One air hose feeds a therapy glove, and this box on the back of the wrist splits it between the fingers.

- Front: four tube nipples in a row at 13.5 mm pitch. Each is ABS, with a flange 8.9 mm across and 1.2 mm thick, and 6.7 mm long overall. The tube swells to 8.8 mm over it. Nipples should be sunk out of harm's way.
- Rear: closed by an ABS lid, a round-ended plate 53.4 × 10.4 × 1.6 mm with hose spouts pointing backward. It must be air-tight for good.
- Air from -60 to +120 kPa.
- It hangs on its tubes, so it should be light and have no sharp edges.
- Quantity: 20,000 a year.

Four sockets at 13.5 mm pitch and the lid settle the outline: a round-ended block 56 × 13 mm and 20 mm deep. Each socket is 9 mm across and 7 mm deep, so a nipple disappears into it, and a 4 mm hole leads through a 1.6 mm wall to the shared chamber.

The lid sits in a recess behind a rim, which shields the roots of its spouts. It rests on a ledge with a pointed ridge 0.4 mm high. Ultrasonic welding melts the ridge into a continuous seam. At 120 kPa the 439 mm² opening loads that seam with 53 N, under 0.5 N per mm.

ABS matches the lid for welding and the nipples for glue. Injection moulding draws everything along the ports, so no side cores are needed. Three slots from the chamber core out the plastic between the sockets, which saves weight and avoids sink marks. The outer edges are rounded.

The part in CadQuery (millimetres):

```python
"""Manifold."""

import cadquery as cq

FINGERS = ("Index", "Middle", "Ring", "Little")
DRAFT = 1
LEAD_IN = 0.3
SOCKET_D, SOCKET_L, SOCKET_BORE, PIN_TAPER = 9, 7, 4, 0.011  # room for the tube as it swells over a barb; core pins narrow by 0.6 degrees a side
MANIFOLD_L, MANIFOLD_W, MANIFOLD_T, MANIFOLD_EDGE, MANIFOLD_RIM = 56, 20, 13, 1.5, 0.6
WALL = 1.6
OUTLET_PITCH = 13.5
LID_DEPTH = 4
LID_STEP = 1
CORING_W = 1.8
DIRECTOR_W, DIRECTOR_H, DIRECTOR_ANGLE = 0.6, 0.4, 60  # the energy director round the lid's seat, which melts into an air-tight seam


def turned(outline):
    """A solid of revolution about x, from its (x, radius) outline."""
    return cq.Workplane("XY").polyline(outline).close().revolve(360, (0, 0, 0), (1, 0, 0))


def tube_socket(mouth, sense, wall, past=1):
    """A nipple's seat, with a lead-in, a shoulder to stop on, and a bore through the wall behind it."""
    r, bore = SOCKET_D / 2, SOCKET_BORE / 2
    outline = [(SOCKET_L + wall, 0), (SOCKET_L + wall, bore - PIN_TAPER * wall), (SOCKET_L, bore), (SOCKET_L, r), (LEAD_IN, r + PIN_TAPER * SOCKET_L), (0, r + LEAD_IN), (-past, r + LEAD_IN), (-past, 0)]
    return turned([(mouth - sense * depth, radius) for depth, radius in outline])


OUTLETS = [(1.5 - k) * OUTLET_PITCH for k in range(len(FINGERS))]
OUTLET_FLOOR = MANIFOLD_W / 2 - SOCKET_L
LID_X = LID_DEPTH - MANIFOLD_W / 2  # the lid's outer face
CHAMBER_END = OUTLET_FLOOR - WALL


def oval(x, inset):
    """The manifold's section at x, drawn in from its widest outline."""
    return cq.Workplane("YZ", origin=(x, 0, 0)).slot2D(MANIFOLD_L - 2 * inset, MANIFOLD_T - 2 * inset)


back, seat = -MANIFOLD_W / 2, LID_X + WALL + DIRECTOR_H
coring = (  # coring between the sockets
    cq.Workplane("YZ", origin=(CHAMBER_END, 0, 0))
    .rarray(OUTLET_PITCH, 1, len(OUTLETS) - 1, 1)
    .placeSketch(cq.Sketch().rect(CORING_W, MANIFOLD_T - 2 * (WALL + LID_STEP)).vertices().fillet(0.6))
    .extrude(SOCKET_L, taper=DRAFT)
)
part = (
    oval(back, 0)
    .extrude(MANIFOLD_W, taper=DRAFT / 2)
    .faces(">X").edges().fillet(MANIFOLD_EDGE)
    .faces("<X").edges().fillet(MANIFOLD_RIM)
    .cut(oval(back, WALL - LID_STEP / 2).extrude(seat - back, taper=DRAFT / 2))  # the lid's seat
    .union(oval(seat, WALL + LID_STEP / 2 - DIRECTOR_W).extrude(-DIRECTOR_H, taper=DIRECTOR_ANGLE / 2))  # energy director
    .cut(oval(seat, WALL + LID_STEP / 2).extrude(-DIRECTOR_H, taper=-DIRECTOR_ANGLE / 2))
    .cut(oval(seat, WALL + LID_STEP / 2).extrude(CHAMBER_END - seat, taper=DRAFT / 2))  # air chamber
    .cut(coring)
)
for y in OUTLETS:
    part = part.cut(tube_socket(MANIFOLD_W / 2, 1, WALL).translate((0, y, 0)))

result = part
```
